- Holds the ends of eight upright UV-C tubes round a mast. One disc is needed below them and one above; 40 a year.
- Datum: mast axis, with x through two opposite faces of the mast.
- Mast: 30 square with 2 mm corner radii. The disc must slide along it for over a metre.
- Two angle brackets on the mast carry the disc, with M4 screws at x = ±31.
- Lamp holders: eight, evenly spaced on a 200 circle, the first on x. Each is 31 across and takes two M3 screws, 9 to either side along the circle.
- Leads: one of 3.5 mm leaves each holder toward the mast, 83 from the axis, and must pass through the disc.
- Load: about 1.5 kg of tubes and holders on the lower disc.
- Surroundings: strong UV-C, and lamp voltage in the leads.

Everything is in one plane and the load is only 15 N, spread over eight places. A 5 mm sheet is ample, and one laser cut finishes it, edges included.

I choose acrylic because it insulates: a lead that chafes in its hole cannot make the disc live. The price is ageing. UV-C yellows it and makes it brittle, so it should be looked at whenever tubes are changed. Aluminium would last longer, but would need a bush in every lead hole and an earth.

The disc is 232 across, just enough to cover the holders' rims, which reach 115.5 from the axis. The square hole is 30.6, so it slides on the mast with 0.3 to spare on each side. Lead holes are 9 mm, 75 from the axis, between holders and brackets, and leave room for an easy bend. The holder holes are 3.7 for M3. Both discs are alike; the upper one is turned over.

The part in CadQuery (millimetres):

```python
"""Lamp disc."""

import math
import cadquery as cq

CLEAR = {3: 3.4, 4: 4.5, 5: 5.5, 6: 6.6, 8: 8.4}  # clearance holes, ISO 273
PROFILE_30 = (30, 8.2, 2.2, 9, 16.5, 2.2, 6.8, 2)
MAST = PROFILE_30[0]
LAMPS, LAMP_CIRCLE = 8, 200
HOLDER_SCREWS = ((0, -9), (0, 9))
DISC_D, DISC_T, DISC_PLAY, LEAD_HOLE_D, LEAD_HOLE_R = 232, 5, 0.3, 9, 75
ANGLE_HOLE = 16


def pair(pitch, centre=(0, 0)):
    return [(centre[0] + s * pitch / 2, centre[1]) for s in (-1, 1)]


def polar(radius, angle):
    return radius * math.cos(math.radians(angle)), radius * math.sin(math.radians(angle))


def plan(places, points):
    """Where these points of a piece lie in plan, for each of its places."""
    return [(place * cq.Location((x, y, 0))).toTuple()[0][:2] for place in places for x, y in points]


LAMP_ANGLES = [k * 360 / LAMPS for k in range(LAMPS)]
LAMP_RING = [
    cq.Location((0, 0, 0), (0, 0, 1), a) * cq.Location((LAMP_CIRCLE / 2, 0, 0)) for a in LAMP_ANGLES
]

mast_hole = (
    cq.Workplane("XY")
    .rect(MAST + 2 * DISC_PLAY, MAST + 2 * DISC_PLAY)
    .extrude(DISC_T)
    .edges("|Z")
    .fillet(PROFILE_30[-1])
)

disc = (
    cq.Workplane("XY")
    .circle(DISC_D / 2)
    .extrude(DISC_T)
    .cut(mast_hole)
    .faces(">Z")
    .workplane(origin=(0, 0, 0))
    .pushPoints(pair(MAST + 2 * ANGLE_HOLE))
    .hole(CLEAR[4])
    .pushPoints(plan(LAMP_RING, HOLDER_SCREWS))
    .hole(CLEAR[3] + DISC_PLAY)
    .pushPoints([polar(LEAD_HOLE_R, a) for a in LAMP_ANGLES])
    .hole(LEAD_HOLE_D)
)

result = disc
```
